Please design the upright that carries a camera head and encloses its tilt belt. The datum is the motor's axis on the face toward the camera: y up, z away from the camera, x to the rear.

- Arm tube: 44 mm across, ends on that face, M4 threads at x ±17.
- Motor, inside the tube: 22 mm, boss 12 × 2 mm, four M2 on a 17 mm circle, shaft 16 mm long.
- Tilt shaft: 12 mm, at y 98.6, in two bearings 12 × 21 × 5.
- Pulleys: z 13.5 to 21.5, the larger one 38.4 mm across.
- Stop pin: 3 mm, on the camera's flange, 14.5 mm from the tilt axis and 30 degrees above the rear horizontal when level. It reaches z 3. Travel is 46 degrees down, 91 up.
- Cover: O-ring on its lip, two M3 at x ±6, y 54.

The mast's top is at y −26. Peak torque is 2.5 N m. Rain; 100 a year.

Bearings, motor and belt have to hold their distance in one piece, so I mill the case from a 6061-T6 block and anodise it. It is an oval of 32 mm radius, 23 mm deep. Its foot ends at y −21, clear of the mast.

The wall toward the camera is 11 mm thick because it holds both bearings, 10 mm in all, against a 1 mm lip. The motor is sunk 6 mm into the same wall. That leaves a 5 mm web for its screws and brings the shaft's end to z 22, just past the pulley.

A curved groove, 3.5 mm deep, takes the stop pin. At 2.5 N m the pin presses on its end with 2.5 / 0.0145 = 172 N.

Behind the wall the belt's room has a 3 mm rim, smooth all round for the cover's O-ring. A boss between the belt's two runs takes the cover's screws, so they don't pierce the seal. A 2 mm hole at the foot drains the room.

The part in CadQuery (millimetres):

```python
"""Tilt case."""

import math
import cadquery as cq

CLEARANCE = {2: 2.4, 3: 3.4, 4: 4.5, 5: 5.5, 6: 6.6, 8: 9}  # ISO 273 medium
PITCH = {2: 0.4, 3: 0.5, 4: 0.7, 5: 0.8, 6: 1, 8: 1.25, 12: 1.5}
SUNK_HEAD = 2.24  # ISO 10642: head over thread diameter
LEAD_IN = 0.5
SEAT_PRESS = 0.02
SIDES = (-1, 1)
MOTOR_22 = dict(d=22, gear=24, can=32, brake=0, boss=12, pcd=17, m=2, shaft=6, out=16, key=2, key_l=7, top=3.7)
TILT_RANGE = (-46, 91)
BARREL_SCREW = 17
TILT_CENTRES = 98.6
TILT_CASE_R = 32
TILT_CASE_FOOT = 11
TILT_CASE_T = 23
TILT_CASE_WALL = 11
TILT_MOTOR_SINK = 6
TILT_BOSS = (54, 6)
TILT_RIM = 3
TILT_DRAIN = 2
TILT_BEARING = (12, 21, 5)
TILT_STOP_PIN, TILT_STOP_AT, TILT_STOP_GROOVE = (3, 8), (14.5, 30), 3.5  # a dowel in the shaft's flange runs in a groove of this depth; at: radius, angle


def polar(r, angle):
    return r * math.cos(math.radians(angle)), r * math.sin(math.radians(angle))


def stop_groove(centre, pin_d, at, turns, depth):
    """A groove that a pin at (radius, angle) runs in. The pin meets its ends after turns, in degrees."""
    (r, angle), play = at, 0.2
    first, last = angle + min(turns) + math.degrees(play / r), angle + max(turns) - math.degrees(play / r)
    middle = (first + last) / 2
    half = pin_d / 2 + play

    def end(angle, way):
        (x, y), (dx, dy) = polar(r, angle), polar(half, angle + way * 90)
        return x + dx, y + dy

    return (
        cq.Workplane("XY", origin=(*centre, 0))
        .moveTo(*polar(r + half, first))
        .threePointArc(polar(r + half, middle), polar(r + half, last))
        .threePointArc(end(last, 1), polar(r - half, last))
        .threePointArc(polar(r - half, middle), polar(r - half, first))
        .threePointArc(end(first, -1), polar(r + half, first))
        .close()
        .extrude(depth)
    )


TILT_COVER_SCREWS = [(s * TILT_BOSS[1], TILT_BOSS[0]) for s in SIDES]
TILT_DRAIN_AT = (0, TILT_CASE_FOOT - TILT_CASE_R, TILT_CASE_WALL + TILT_DRAIN)


def tilt_outline(z, less=0):
    r = TILT_CASE_R - less
    return (
        cq.Workplane("XY", origin=(0, 0, z))
        .pushPoints([(0, (TILT_CASE_FOOT + TILT_CENTRES) / 2)])
        .slot2D(TILT_CENTRES - TILT_CASE_FOOT + 2 * r, 2 * r, 90)
    )


pocket = (
    tilt_outline(TILT_CASE_WALL, TILT_RIM)
    .pushPoints([(0, TILT_BOSS[0])])
    .slot2D(2 * TILT_BOSS[1] + 8, 8)
    .extrude(TILT_CASE_T)
)
case = tilt_outline(0).extrude(TILT_CASE_T).cut(pocket)

# motor seat and bearing seat, from below
case = (
    case.copyWorkplane(cq.Workplane("YX"))
    .pushPoints([(0, 0)])
    .cboreHole(MOTOR_22["boss"] + 0.1, MOTOR_22["d"] + 0.4, TILT_MOTOR_SINK)
    .pushPoints([(TILT_CENTRES, 0)])
    .cskHole(
        TILT_BEARING[1] - SEAT_PRESS,
        TILT_BEARING[1] - SEAT_PRESS + 2 * LEAD_IN,
        90,
        2 * TILT_BEARING[2],
    )
    .pushPoints([(TILT_CENTRES, 0)])
    .hole(18.8)
)

# motor bolts and barrel screws, from the pocket's floor
case = (
    case.copyWorkplane(cq.Workplane("XY", origin=(0, 0, TILT_CASE_WALL)))
    .polarArray(MOTOR_22["pcd"] / 2, 45, 360, 4)
    .hole(CLEARANCE[2])
    .pushPoints([(s * BARREL_SCREW, 0) for s in SIDES])
    .cskHole(CLEARANCE[4], SUNK_HEAD * 4, 90)
)

case = case.cut(
    stop_groove(
        (0, TILT_CENTRES), TILT_STOP_PIN[0], TILT_STOP_AT, [-tilt for tilt in TILT_RANGE], TILT_STOP_GROOVE
    )
)

# blind threads, drilled three pitches deeper
case = (
    case.copyWorkplane(cq.Workplane("XY", origin=(0, 0, TILT_CASE_T)))
    .pushPoints(TILT_COVER_SCREWS)
    .hole(3, 8)
    .pushPoints(TILT_COVER_SCREWS)
    .hole(3 - PITCH[3], 8 + 3 * PITCH[3])
)

case = (
    case.copyWorkplane(cq.Workplane("XZ", origin=TILT_DRAIN_AT))
    .pushPoints([(0, 0)])
    .hole(TILT_DRAIN, TILT_RIM + 1)
)

result = case
```
